You are designing the rear half of the thigh cover on a one-legged reception robot. Origin: middle of the knee axis; y to the rear, z up.

It hangs on two frame webs whose rear edges lie at y 47, with M4 threads at x ±26, z 76 and 165. The front half, 3 N in weight, meets it at y 0 and hangs on it. That half offers screw bosses at (±104, z 83) and (±143, z 242), the lower two with 6 mm pilots 1.2 high. Screws are 2.9 tapping screws, driven from the rear. The two halves' hole spacings may differ by 0.2 mm plus 0.22%.

Below sits a fixed knee drum, radius 68 in the middle. Above, a pelvis drum of radius 115 turns 50° about z 280. The styled surface widens from x ±92 at z 40 to ±156 at z 265, and reaches y 123. Painted, indoors, 60 a year.

The load is little more than two covers' weight, so shape and fit decide. A double-curved shell with bosses inside, 60 times a year, suits sintered PA12 with a 2.2 mm wall, painted.

Four posts reach in to the webs, each with a 3 mm floor under its M4 head. The edges keep at least 0.4 mm from the fixed knee drum and 1.2 mm from the moving pelvis. Behind the drums both run level: the lower one at z 40, mostly 1 to 2 mm off the knee drum, and the upper one at z 291, over 4 mm off the pelvis. Beside the pelvis the cover rises past the drum's ends.

The lower pilots are 208 mm apart, so they may miss by 0.2 + 0.46 = 0.66 mm. One fits a round 6.3 mm socket and locates the halves. The other fits a 7.3 mm slot that points at the first and, with the socket's play, gives 0.8 mm of room. The remaining screws also pass slots pointing at that first pilot. The head wells are 7 mm wide so that the heads can shift too, which leaves 1.25 mm of wall in the 9.5 mm bosses.

The part in build123d (millimetres):

```python
"""Rear thigh. Here z counts from the floor, and the knee axis lies at z 520."""

import math
from functools import cache
from build123d import *

KNEE_Z = 520
HIP_Z = 800
Y = Vector(0, 1, 0)
Z = Vector(0, 0, 1)
SUB = Mode.SUBTRACT
CLEAR = {2: 2.4, 2.5: 2.9, 3: 3.4, 4: 4.5, 5: 5.5, 6: 6.6, 8: 9}  # ISO 273 clearance holes
HEAD_D = {2: 3.8, 2.5: 4.5, 3: 5.5, 4: 7, 5: 8.5, 6: 10, 8: 13}  # ISO 4762
FAR = 400  # reaches through anything


def both(half):
    """An outline from its +x half."""
    return half + [(-x, y) for x, y in half[::-1] if x]


def rod(at, way, d, length):
    return Solid.make_cylinder(d / 2, length, Plane(at, z_dir=way))


def block(xs, ys, zs):
    return Solid.make_box(*(abs(b - a) for a, b in (xs, ys, zs)), Plane((min(xs), min(ys), min(zs))))


def drill(spots, way, d, depth):
    add([rod(at, way, d, depth) for at in spots], mode=SUB)


def on_y(points, y):
    return [(x, y, z) for x, z in points]


def across_y(y):
    """Sketches in x and z; its normal points to the front."""
    return Plane.XZ.offset(-y)


def outline(points, radius=0.0, grow=0.0):
    """A face in the xy plane with rounded corners, grown all round."""
    with BuildSketch(mode=Mode.PRIVATE) as shape:
        Polygon(*points, align=None)
        if radius:
            fillet(shape.vertices(), radius)
        if grow:
            offset(amount=grow)
    return shape.sketch.face()


def prism(face, plane, length):
    return Solid.extrude(plane * face, plane.z_dir * length)


WALL = 2.2
THIGH = [(560, 0, 92, 0, -60, 59, 3.4, 0), (575, 0, 101, 0, -73, 69, 3, 0), (593, 0, 112, 0, -85, 79, 2.7, 0), (661, 0, 140, 0, -111, 105, 2.5, 0),
         (728, 0, 155, 0, -123, 119, 2.4, 0), (785, 0, 156, 0, -124, 123, 2.35, 0), (812, 0, 153, 0, -121, 121, 2.35, 0), (836, 0, 144, 0, -109, 109, 2.3, 0),
         (855, 0, 129, 0, -86, 86, 2.2, 0), (872, 0, 109, 0, -54, 54, 2.1, 0)]
KNEE_BARREL = [(0, 68), (40, 66.5), (80, 61)]
PELVIS_BARREL = [(0, 115), (40, 112.5), (70, 106), (88, 98), (102, 87), (109, 72)]


def even(rows, count):
    """Rows at even steps, on curves that pass through the given ones without overshoot."""
    steps = [math.hypot(b[0] - a[0], max(abs(v - u) for u, v in zip(a[1:6], b[1:6]))) for a, b in zip(rows, rows[1:])]
    rates = [[(v - u) / h for u, v in zip(a, b)] for a, b, h in zip(rows, rows[1:], steps)]
    slopes = [rates[0], *([2 * p * q / (p + q) if p * q > 0 else 0 for p, q in zip(a, b)] for a, b in zip(rates, rates[1:])), rates[-1]]
    out = []
    for i in range(count):
        s, k = i * sum(steps) / (count - 1), 0
        while k < len(steps) - 1 and s > steps[k]:
            s, k = s - steps[k], k + 1
        t, h = s / steps[k], steps[k]
        out.append([(1 + 2 * t) * (1 - t) ** 2 * a + t * (1 - t) ** 2 * h * p + t * t * (3 - 2 * t) * b + t * t * (t - 1) * h * q
                    for a, b, p, q in zip(rows[k], rows[k + 1], slopes[k], slopes[k + 1])])
    return out


def squircle(n, count):
    """Points round a unit superellipse; the first lies off both axes, where no parting runs."""
    turns = [2 * math.pi * (k + count // 8) / count for k in range(count)]
    return [(math.cos(t) * r, math.sin(t) * r) for t in turns for r in [(abs(math.cos(t)) ** n + abs(math.sin(t)) ** n) ** (-1 / n)]]


def skin(rings, creases=(), wall=0.0, shut=()):
    """A smooth solid through closed rings of points, the first and last of them flat. With wall, the room inside it, which runs 1 past each end that is not shut."""
    last, count = len(rings) - 1, len(rings[0])
    if wall:
        middles = [sum(ring, Vector()) / count for ring in rings]
        ways = [[(q - p).normalized() for p, q in zip(a, b)] for a, b in zip(rings, rings[1:])]
        normals = []
        for i, ring in enumerate(rings):
            sides = [[(ring[(k + 1) % count] - ring[k - 1]).cross(way[k]).normalized() for k in range(count)] for way in (ways[max(i - 1, 0)], ways[min(i, last - 1)])]
            normals.append([(a + b) / (1 + a.dot(b)) if i in creases else (a + b).normalized() for a, b in zip(*sides)])
        outward = math.copysign(1, normals[1][0].dot(rings[1][0] - middles[1]))
        inner = [[p - n * (wall * outward) for p, n in zip(ring, row)] for ring, row in zip(rings, normals)]
        for end in (0, -1):
            axis = (rings[end][0] - middles[end]).cross(rings[end][count // 4] - middles[end]).normalized()
            axis *= math.copysign(1, axis.dot(middles[end] - middles[-1 - end]))
            level = middles[end].dot(axis) + (-wall if end in shut else 1)
            inner[end] = [p + way * ((level - p.dot(axis)) / way.dot(axis)) for p, way in zip(inner[end], [axis] * count if end in shut else ways[end])]
        rings = inner
    wires = [Wire([Edge.make_spline(ring, periodic=True, parameters=list(range(count + 1)))]) for ring in rings]
    if not creases:
        return Solid.make_loft(wires)
    stops = [0, *creases, last]
    flanks = [face for a, b in zip(stops, stops[1:]) for face in Shell.make_loft(wires[a:b + 1]).faces()]
    return Solid(Shell([Face(wires[0]), *flanks, Face(wires[-1])])).fix()


def limb(rows, wall=0.0, shut=(), count=16, above=()):
    """A limb through its rows, and on from a crease through those above; with wall, the room in it."""
    rings = [[Vector(x + w * u, y + v * (back - y if v > 0 else y - front), z - sag * min(v, 0) ** 4) for u, v in squircle(n, 24)]
             for z, x, w, y, front, back, n, sag in even(rows, count) + (even(above, 7)[1:] if above else [])]
    return skin(rings, [count - 1] if above else (), wall, shut)


def barrel(profile, plane, wall=0.0):
    """A crowned drum about the x axis of the plane; with wall, the room in it, or the clearance round it if the wall is negative."""
    points = [Vector(-s, r) for s, r in profile[:0:-1]] + [Vector(s, r) for s, r in profile]
    ways = [(points[min(k + 1, len(points) - 1)] - points[max(k - 1, 0)]).normalized() for k in range(len(points))]
    moved = [p + Vector(t.Y, -t.X) * wall for p, t in zip(points, ways)]
    crown, half = Edge.make_spline(moved), profile[-1][0] - wall
    with BuildPart(mode=Mode.PRIVATE) as drum:
        with BuildSketch(plane):
            with BuildLine():
                add(crown)
                a, b = moved[0] - ways[0] * 9, moved[-1] + ways[-1] * 9
                Polyline(moved[0], a, (a.X, 0), (b.X, 0), b, moved[-1])
            make_face()
            Rectangle(2 * half, 400, mode=Mode.INTERSECT)
        revolve(axis=Axis(plane.origin, plane.x_dir))
    return drum.part.solid()


def pitch_plane(z, x=0, y=0):
    """x along a pitch axis; a barrel's seam lies underneath, toward the back."""
    return Plane((x, y, z), x_dir=(1, 0, 0), z_dir=(0, 1, 0.2))


@cache
def thigh_skin(wall=0.0):
    return limb(THIGH, wall, count=20)


def hollow(outer, room, solid=()):
    """A shell, with the bosses and pads that stay solid inside it."""
    return outer.cut(room.cut(*solid) if solid else room)


def largest(shape):
    return max(shape.solids(), key=lambda s: s.bounding_box(optimal=False).diagonal)


SEAT = 3
BOSS_D = 9.5
PILOT_D = 6
PILOT_H = 1.2
PILOT_SOCKET_D, PILOT_SOCKET_H = PILOT_D + 0.3, PILOT_H + 0.2
SCREW_SLOT, SLOT_TRAVEL, WIDE_SPAN, WIDE_WELL = 3.6, 1, 180, 7


def posts(spots, way, m=3):
    return [rod(at, way, HEAD_D[m] + 4, FAR) for at in spots]


def wells(spots, way, m=3, seat=SEAT):
    """Screw holes in posts that stand on the spots."""
    return [cut for at in map(Vector, spots) for cut in (rod(at - way, way, CLEAR[m], seat + 2), rod(at + way * seat, way, HEAD_D[m] + 0.9, FAR))]


def bosses(spots, way):
    return [rod(Vector(at) - way * FAR, way, BOSS_D, 2 * FAR) for at in spots]


def lower_pair(spots):
    """The two bosses of a cover that have pilots."""
    return sorted(spots, key=lambda at: at[2])[:2]


def join_heads(spots, way):
    """In the half that takes the screws' heads: wells, and sockets for the other half's pilots.
    The first pilot locates in a round socket; the second only clocks, in a slot. The other screws pass slots too, and every slot points at the first pilot."""
    first, second = lower_pair(spots)
    planes = {at: Plane(Vector(at) - way, x_dir=Vector(at) - Vector(first), z_dir=way) for at in spots if at != first}
    far_heights = [at[2] for at in spots if math.dist(first, at) > WIDE_SPAN]
    add([rod(Vector(at) + way * (SEAT + PILOT_H), way, WIDE_WELL if at[2] in far_heights else HEAD_D[3] + 0.9, FAR) for at in spots], mode=SUB)
    drill([Vector(first) - way], way, PILOT_SOCKET_D, PILOT_SOCKET_H + 1)
    drill([first], way, CLEAR[3], SEAT + PILOT_H + 1)
    milled_slot(planes[second], PILOT_SOCKET_D + SLOT_TRAVEL, PILOT_SOCKET_D, PILOT_SOCKET_H + 1)
    for plane in planes.values():
        milled_slot(plane, SCREW_SLOT + SLOT_TRAVEL, SCREW_SLOT, SEAT + PILOT_H + 2)


def side_of(way, at):
    """All that lies beyond the plane through at."""
    return rod(at, way, 12 * FAR, 2 * FAR)


def milled_slot(plane, length, width, depth):
    with BuildSketch(plane) as slot:
        SlotOverall(length, width)
    extrude(slot.sketch, depth, mode=SUB)


THIGH_HALF = 47
THIGH_WEBS = (596, 685)
POST_X = 26
THIGH_JOINS = on_y(both([(143, 762), (104, 603)]), 0)
PELVIS_NOTCH = [(89, 811), (110.5, 843), (110.5, 900)]
SCOOP_AT, SCOOP_R, SCOOP_LEAN = (0, -124, 750), 340, 5.5  # the facet on the front half that falls from the pelvis: its lowest point, its crown, and its lean
EYES = [(-14, 708), (14, 708)]
EYE_PAD_Y = -112


def web_posts(heights, half):
    return [(x, half, z) for x in (-POST_X, POST_X) for z in heights]


def scoop(wall=0.0):
    """What lies behind that facet."""
    return Pos(SCOOP_AT) * Rot(-SCOOP_LEAN, 0, 0) * rod((0, SCOOP_R, -250), Z, 2 * (SCOOP_R - wall), 500)


@cache
def thigh_shell():
    pad = block((-25, 25), (-FAR, EYE_PAD_Y), (EYES[0][1] - 9, EYES[0][1] + 9))
    solid = bosses(THIGH_JOINS, Y) + posts(web_posts(THIGH_WEBS, THIGH_HALF), Y, 4) + [pad]
    clear = [prism(outline(both(PELVIS_NOTCH)), across_y(200), 400), barrel(KNEE_BARREL, pitch_plane(KNEE_Z), -0.4)]
    return hollow(thigh_skin() & scoop(), thigh_skin(WALL) & scoop(WALL), solid).cut(*clear).cut(barrel(PELVIS_BARREL, pitch_plane(HIP_Z), -1.2))


shell = thigh_shell()
with BuildPart() as half:
    add(shell)
    add([side_of(-Y, (0, 0, 0)), *wells(web_posts(THIGH_WEBS, THIGH_HALF), Y, 4)], mode=SUB)
    join_heads(THIGH_JOINS, Y)

result = largest(half.part)
```
